- Top beam of a free-standing crane frame, carrying one runway.
- It rests on two columns 2,900 mm apart; x = 0 lies midway.
- At each column a side arm of 100 mm square tube, 3 mm wall, leaves at a right angle, level with the beam and to the same side. The corner must be closed.
- Three hangers pass vertically through the beam's centre line at x = −1,100, −170 and 760 mm, each in a steel tube of 24 mm outside diameter.
- Load: up to 1.5 kN down at any one hanger.
- The beam at the other side of the frame has its arms towards this one, and its hangers at the same x.
- Indoors, dusty.
- 200 a year.

I use the arms' own section, 100 mm square tube with a 3 mm wall, and check it at its weakest place. That is the hanger hole nearest the middle. With 1.5 kN there the moment is 1.5 × 1.28 × 1.62/2.9 = 1.07 kN m, which gives about 38 MPa with the holes taken out of both walls. The sag is about 2 mm.

Both ends are mitred at 45 degrees through the column centres. Beam and arm then close each other's ends, and no cap is needed. The long face measures 3,000 mm, the short one 2,800 mm.

The hanger holes are 24.25 mm and go straight through top and bottom on the centre line. So the beam can be turned over to face the other way with its hangers still in place, and one piece serves both sides. It is sawn from stock tube and drilled.

The part in CadQuery (millimetres):

```python
"""Header. The front header is the same piece, turned over."""

import cadquery as cq

SPAN_X = 2900
POST, POST_WALL, POST_R = 100, 3, 6
HANGER_FIRST, HANGER_PITCH = -1100, 930
HANGER_X = [HANGER_FIRST + k * HANGER_PITCH for k in range(3)]
CRUSH_HOLE = 24.25
start = -SPAN_X / 2 - POST
end = SPAN_X / 2 + POST

bore = (
    cq.Workplane("YZ", origin=(start, 0, 0))
    .rect(POST - 2 * POST_WALL, POST - 2 * POST_WALL)
    .extrude(end - start)
    .edges("|X")
    .fillet(POST_R - POST_WALL)
)
mitres = (
    cq.Workplane("XY")
    .polyline([
        (start, POST),
        (end, POST),
        (SPAN_X / 2 - POST, -POST),
        (-SPAN_X / 2 + POST, -POST),
    ])
    .close()
    .extrude(POST, both=True)
)
holes = (
    cq.Workplane("XY")
    .pushPoints([(x, 0) for x in HANGER_X])
    .circle(CRUSH_HOLE / 2)
    .extrude(POST, both=True)
)

result = (
    cq.Workplane("YZ", origin=(start, 0, 0))
    .rect(POST, POST)
    .extrude(end - start)
    .edges("|X")
    .fillet(POST_R)
    .cut(bore)
    .intersect(mitres)
    .cut(holes)
)
```
